When a cable puller's boom is bent backwards, its 22.2 mm rope needs a roller to lead it past a steel shelf. The roller turns on a fixed 25 mm shaft between two walls 94 mm apart. Zero is the inner wall, and the rope's line is at 47 mm.

Beside the rope, the shelf's edge is 38 mm from the shaft's axis, and the rope must pass outside it. Up to 25 mm from the inner wall, other parts come within 25 mm of the axis. Beyond that there is room to a radius of 60 mm.

The rope carries 28.9 kN and bends by 29°, which loads the roller with 14.5 kN. It turns slowly, in dust. Use two bought flanged bushes, 25 x 32 x 40 mm overall, with flanges 4 mm thick. We build 600 a year.

Rope clearance sets the groove. Its root is 78 mm in diameter, so the rope's inner side runs at 39 mm, just outside the shelf's edge at 38 mm. The groove is 32 mm wide and 11 mm deep, with a radius of about 17 mm that the rope lies in freely.

The roller is 84 mm long. With two 4 mm flanges it fills 92 of the 94 mm. The groove lies at mid-length, so both bushes share the load: 14.5 kN over 2 x 25 x 40 mm is 7 MPa.

The first 22 mm is a slim hub, 42 mm in diameter, which passes the parts close to the axis. The 100 mm body begins only 27 mm from the wall.

It is turned from 6061-T6 bar. At 600 a year a simple round shape does not need a casting pattern. Aluminium keeps it light, and 23 mm of metal remains between groove and bore.

The part in CadQuery (millimetres):

```python
"""Idler. Keeps the rope off the shelf when the boom is bent backwards.

z = 0 is the hub's end face, 4.8 mm from the inner wall; z runs away from that wall.
MOUNT_Y and BOOM_Y are the inner wall and the rope's line, from the middle of the boom's mount.
"""

import cadquery as cq

END_PLAY = 0.8
BUSH_D = 32
BUSH_FLANGE = 4
MOUNT_Y = 65
BOOM_Y = 112
IDLER_D = 100
IDLER_ROOT = 78
IDLER_L = 84
IDLER_HUB = 22

IDLER_Y = MOUNT_Y + END_PLAY + BUSH_FLANGE


def rope_groove(body, d, root, z0, z1):
    """Cuts a round groove between two flanges."""
    groove = (
        cq.Workplane("XZ")
        .moveTo(d / 2, z0)
        .threePointArc((root / 2, (z0 + z1) / 2), (d / 2, z1))
        .close()
        .revolve(360, (0, 0), (0, 1))
    )
    return body.cut(groove)


IDLER_GROOVE = (IDLER_HUB + 4, 2 * (BOOM_Y - IDLER_Y) - IDLER_HUB - 4)  # centred on the rope's line
groove = True

p = (
    cq.Workplane("XZ")
    .polyline([
        (BUSH_D / 2, 0),
        (42 / 2, 0),
        (42 / 2, IDLER_HUB),
        (IDLER_D / 2, IDLER_HUB),
        (IDLER_D / 2, IDLER_L),
        (BUSH_D / 2, IDLER_L),
    ])
    .close()
    .revolve(360, (0, 0), (0, 1))
    .edges("%CIRCLE")
    .edges(cq.selectors.RadiusNthSelector(-1))
    .fillet(2)
)
if groove:
    p = rope_groove(p, IDLER_D, IDLER_ROOT, *IDLER_GROOVE)

result = p
```
